Design the middle section of a small servo's case: gears above, motor and position sensor below. Measure z from the servo's base and y from mid-length toward the lead; everything centres on x = 0.
- Outline 35×15, seams at z 7 and 18. Neighbours' mouths are 13.2 wide, R1.6: top y ±13.8, cover y -4.2 to 13.8.
- Motor Ø12×13: y -10.6, face z 15, nose Ø3.5, M1.6 threads 8 apart.
- Sensor Ø9×4: y 8.3, face z 15, bush Ø4×1.5, shaft Ø1.5, M1.6 screws at y 2.8, 7.6 apart.
- Gear pins Ø1.5, which also locate the top with 0.01 play: y 0.2 from z 15.5, with a Ø9.36 wheel above z 18.8; y -5.8 from z 15, with a Ø7.56 wheel above z 17.8.
- Bearing, bore 4, width 2.5: y 8.3, z 20, 160 N.
- Output lug, 2.4 wide, 4.8 to 5.6 from the output axis, z 19 to 20, toward +y at neutral: stop it at ±90°, 0.67 N m.
- Board 11.8 wide, y -3.6 to 12.9, with a tongue 7.4 wide to y 15.4; top at z 7.
- M1.6 case screws, 11.2×31.2.
2,000 yearly.

Motor, sensor, gear pins and bearing are all placed from this piece, so it is milled from 6061-T6, then tumbled and anodised. Post and pin seats are finished last, in one set-up: a film of 0.01 mm would add about 0.01 mm to the post's diameter, which is all the play the bearing has, and take as much off the pin holes.

A deck from z 15 to 18.8 separates gears from motor and sensor. Lips 0.8 mm high, 0.06 mm smaller than the mouths, locate the cover and close the seam with the top, which the gear pins locate more closely.

The bearing sits on a 3.99 mm post above a 5 mm shoulder. At 160 N the post bends at 160 × 1.25 = 200 N mm, about 33 MPa, so aluminium is enough.

Pin holes are 1.49 mm for a press fit. The pin at y -5.8 starts in an 8 mm well that takes the low wheel. Its hole goes right through, so the motor's face backs the pin.

A 1.8 mm rib has its face 1.2 mm from the output axis. That is half the lug's width, so the lug lands flat at 90° each way.

The motor's 12.1 mm bore leaves 1.45 mm of wall at the sides and 0.85 mm at the end.

The model, in FreeCAD:

```python
"""Middle case."""

import math
import FreeCAD as App
import Part
from FreeCAD import Vector

LENGTH = 35
WIDTH = 15
CORNER_R = 0.5
LOW_SEAM, TOP_SEAM = 7, 18
EDGE = 0.3
SMALL_EDGE = 0.2
OUTPUT_Y = 8.3
SCREW_X, SCREW_Y = 11.2, 31.2
THREAD_D = 1.6
CLEAR_D = 1.8
MODULE = 0.3
# teeth of the gears
MOTOR_PINION, FIRST_WHEEL = 8, 24
PINION, WHEEL = 10, 30  # the three meshes between the pins
LAST_PINION, OUTPUT_WHEEL = 13, 41


def centres(pinion, wheel):
    return MODULE * (pinion + wheel) / 2


PIN_A_Y = OUTPUT_Y - centres(LAST_PINION, OUTPUT_WHEEL)  # carries gears 2 and 4
PIN_B_Y = PIN_A_Y - centres(PINION, WHEEL)  # carries gears 1 and 3
MOTOR_Y = PIN_B_Y - centres(MOTOR_PINION, FIRST_WHEEL)
PIN_A_Z = 15.5
PIN_B_Z = 15
PIN_HOLE_D = 1.49
SHIM_T = 0.1
GEAR_1_SEAT, GEAR_1_STUB = 18.8, 0.9
LOWER_BEARING, LOWER_BEARING_Z = (4, 9, 2.5), 20  # 684
SLIP = 0.01  # off the journals that slide into the bearings
LUG_WIDTH = 2.4
WALL = 0.9
BORE_WIDTH, BORE_LENGTH, BORE_R = WIDTH - 2 * WALL, 27.6, 1.6  # the mouth of top and cover
LIP_H, LIP_PLAY = 0.8, 0.06
TOP_MOUTH_Y, LOW_MOUTH_Y = (-BORE_LENGTH / 2, BORE_LENGTH / 2), (-4.2, BORE_LENGTH / 2)  # the lower lip stops short of the motor
BAY_WIDTH, BAY_END = 8, LENGTH / 2 - WALL  # between the screw posts
DECK_TOP, DECK_UNDER = TOP_SEAM + LIP_H, PIN_B_Z
WELL_D, WELL_Z = 8, GEAR_1_SEAT - GEAR_1_STUB - SHIM_T  # for the first wheel
RIB_WIDTH, RIB_T, RIB_TOP, RIB_R, RIB_EDGE = 12, 1.8, 19.85, 1.3, 0.7  # the lip's chamfer runs on over its ends
RIB_Y = OUTPUT_Y - (LUG_WIDTH + RIB_T) / 2
SHOULDER_D, POST_TOP, POST_HOLE = 5, 22.4, 1.7  # the post carries the lower bearing, and the sensor's shaft passes through it
POCKET_WIDTH, POCKET_Y, POCKET_R = 12, (-3.2, 12.4), 2.6
REBATE_Y, REBATE_R, REBATE_Z = (-3.7, 13), 1.3, LOW_SEAM  # the board's seat
MOTOR_BORE = 12.1
MOTOR_NOSE_D = 3.5
MOTOR_SCREW_X = 8
MOTOR_SCREW_Z = 16.3
MOTOR_SCREW_RECESS = 3.2
POT_BUSH_D = 4
POT_PILOT_DEPTH = 1.7
POT_EAR_X = 7.6
POT_EAR_Y = -5.5


def panel(width, span, radius, bottom, top):
    """A block with rounded corners on the centre line, between two places along the case."""
    block = Part.makeBox(width, span[1] - span[0], top - bottom, Vector(-width / 2, span[0], bottom))
    return block.makeFillet(radius, [e for e in block.Edges if e.BoundBox.ZLength > (top - bottom) / 2])


def cylinder(diameter, centre, bottom, top):
    """An upright cylinder between two heights."""
    return Part.makeCylinder(diameter / 2, top - bottom, Vector(*centre, bottom))


def rim(part, z, centre, diameter):
    """The round edge of that size at that place."""
    return [e for e in part.Edges if isinstance(e.Curve, Part.Circle) and abs(2 * e.Curve.Radius - diameter) < 1e-3 and (e.Curve.Center - Vector(*centre, z)).Length < 1e-3]


def edges_at(part, z):
    """The level edges at that height."""
    return [e for e in part.Edges if abs(e.CenterOfMass.z - z) < 1e-3]


def lip_size(mouth):
    """Width and ends of the lip that goes into that mouth."""
    return BORE_WIDTH - LIP_PLAY, (mouth[0] + LIP_PLAY / 2, mouth[1] - LIP_PLAY / 2)


def stop_rib(z, top):
    """The rib across the deck, with the lower bearing's shoulder on it."""
    x, front, back = RIB_WIDTH / 2, RIB_Y - RIB_T / 2, RIB_Y + RIB_T / 2
    shoulder_r = SHOULDER_D / 2
    # the fillets between the rib's back and the shoulder
    fillet_y = back + RIB_R
    fillet_x = math.sqrt((shoulder_r + RIB_R) ** 2 - (fillet_y - OUTPUT_Y) ** 2)
    centre = Vector(fillet_x, fillet_y, z)
    foot = Vector(fillet_x, back, z)
    axis = Vector(0, OUTPUT_Y, z)
    touch = axis + (centre - axis) * (shoulder_r / (shoulder_r + RIB_R))
    middle_dir = (foot - centre) + (touch - centre)
    halfway = centre + middle_dir * (RIB_R / middle_dir.Length)
    left_foot, left_halfway, left_touch = [Vector(-p.x, p.y, z) for p in (foot, halfway, touch)]
    outline = Part.makePolygon([left_foot, Vector(-x, back, z), Vector(-x, front, z), Vector(x, front, z), Vector(x, back, z), foot])
    arcs = [
        Part.Arc(foot, halfway, touch).toShape(),
        Part.Arc(touch, Vector(0, OUTPUT_Y + shoulder_r, z), left_touch).toShape(),
        Part.Arc(left_touch, left_halfway, left_foot).toShape(),
    ]
    return Part.Face(Part.Wire(outline.Edges + arcs)).extrude(Vector(0, 0, top - z))


output, motor = (0, OUTPUT_Y), (0, MOTOR_Y)
under = LOW_SEAM - LIP_H
body = panel(WIDTH, (-LENGTH / 2, LENGTH / 2), CORNER_R, LOW_SEAM, TOP_SEAM)

# a lip at each seam: the lower locates the cover, the upper closes the seam with the top, which the gear pins locate
top_lip = panel(*lip_size(TOP_MOUTH_Y), BORE_R, TOP_SEAM, DECK_TOP)
top_lip = top_lip.makeChamfer(SMALL_EDGE, edges_at(top_lip, DECK_TOP))
low_lip = panel(*lip_size(LOW_MOUTH_Y), BORE_R, under, LOW_SEAM)
low_lip = low_lip.makeChamfer(SMALL_EDGE, edges_at(low_lip, under))

# deck: stop rib, bearing post, well for the first wheel, pin seats
rib = stop_rib(DECK_TOP, RIB_TOP)
rib = rib.makeChamfer(RIB_EDGE, [e for e in edges_at(rib, RIB_TOP) if abs(abs(e.CenterOfMass.x) - RIB_WIDTH / 2) < 1e-3])
shoulder = cylinder(SHOULDER_D, output, DECK_TOP, LOWER_BEARING_Z)
post = cylinder(LOWER_BEARING[0] - SLIP, output, DECK_TOP, POST_TOP)
post = post.makeChamfer(EDGE, edges_at(post, POST_TOP))
middle = body.fuse([top_lip, low_lip]).removeSplitter()
middle = middle.fuse(rib).fuse(shoulder).fuse(post).removeSplitter()
middle = middle.cut(cylinder(WELL_D, (0, PIN_B_Y), WELL_Z, DECK_TOP))
for y, mouth, end in ((PIN_A_Y, DECK_TOP, PIN_A_Z), (PIN_B_Y, WELL_Z, PIN_B_Z)):
    middle = middle.cut(cylinder(PIN_HOLE_D, (0, y), end, mouth))
    middle = middle.cut(Part.makeCone(PIN_HOLE_D / 2, PIN_HOLE_D / 2 + EDGE, EDGE, Vector(0, y, mouth - EDGE)))

# motor bore, with the pilot hole and two screws through the deck
middle = middle.cut(cylinder(MOTOR_BORE, motor, LOW_SEAM, DECK_UNDER))
middle = middle.cut(cylinder(MOTOR_NOSE_D, motor, LOW_SEAM, DECK_TOP)).removeSplitter()
middle = middle.makeChamfer(EDGE, rim(middle, LOW_SEAM, motor, MOTOR_BORE) + rim(middle, DECK_UNDER, motor, MOTOR_NOSE_D))
for x in (-MOTOR_SCREW_X / 2, MOTOR_SCREW_X / 2):
    middle = middle.cut(cylinder(CLEAR_D, (x, MOTOR_Y), DECK_UNDER, DECK_TOP))
    middle = middle.cut(cylinder(MOTOR_SCREW_RECESS, (x, MOTOR_Y), MOTOR_SCREW_Z, DECK_TOP))

# sensor pocket, lead bay and the board's rebate
middle = middle.cut(panel(POCKET_WIDTH, POCKET_Y, POCKET_R, under, DECK_UNDER))
middle = middle.cut(panel(BAY_WIDTH, (OUTPUT_Y, BAY_END), BORE_R, under, DECK_UNDER))
middle = middle.cut(panel(POCKET_WIDTH, REBATE_Y, REBATE_R, under, REBATE_Z))
middle = middle.cut(cylinder(POT_BUSH_D, output, DECK_UNDER, DECK_UNDER + POT_PILOT_DEPTH))
middle = middle.cut(cylinder(POST_HOLE, output, DECK_UNDER, POST_TOP)).removeSplitter()
middle = middle.makeChamfer(EDGE, rim(middle, DECK_UNDER, output, POT_BUSH_D) + rim(middle, DECK_UNDER + POT_PILOT_DEPTH, output, POST_HOLE))
for x in (-POT_EAR_X / 2, POT_EAR_X / 2):
    middle = middle.cut(cylinder(THREAD_D, (x, OUTPUT_Y + POT_EAR_Y), DECK_UNDER, DECK_TOP))
for x in (-SCREW_X / 2, SCREW_X / 2):
    for y in (-SCREW_Y / 2, SCREW_Y / 2):
        middle = middle.cut(cylinder(CLEAR_D, (x, y), LOW_SEAM, TOP_SEAM))

result = middle.removeSplitter()
Part.show(result)
```
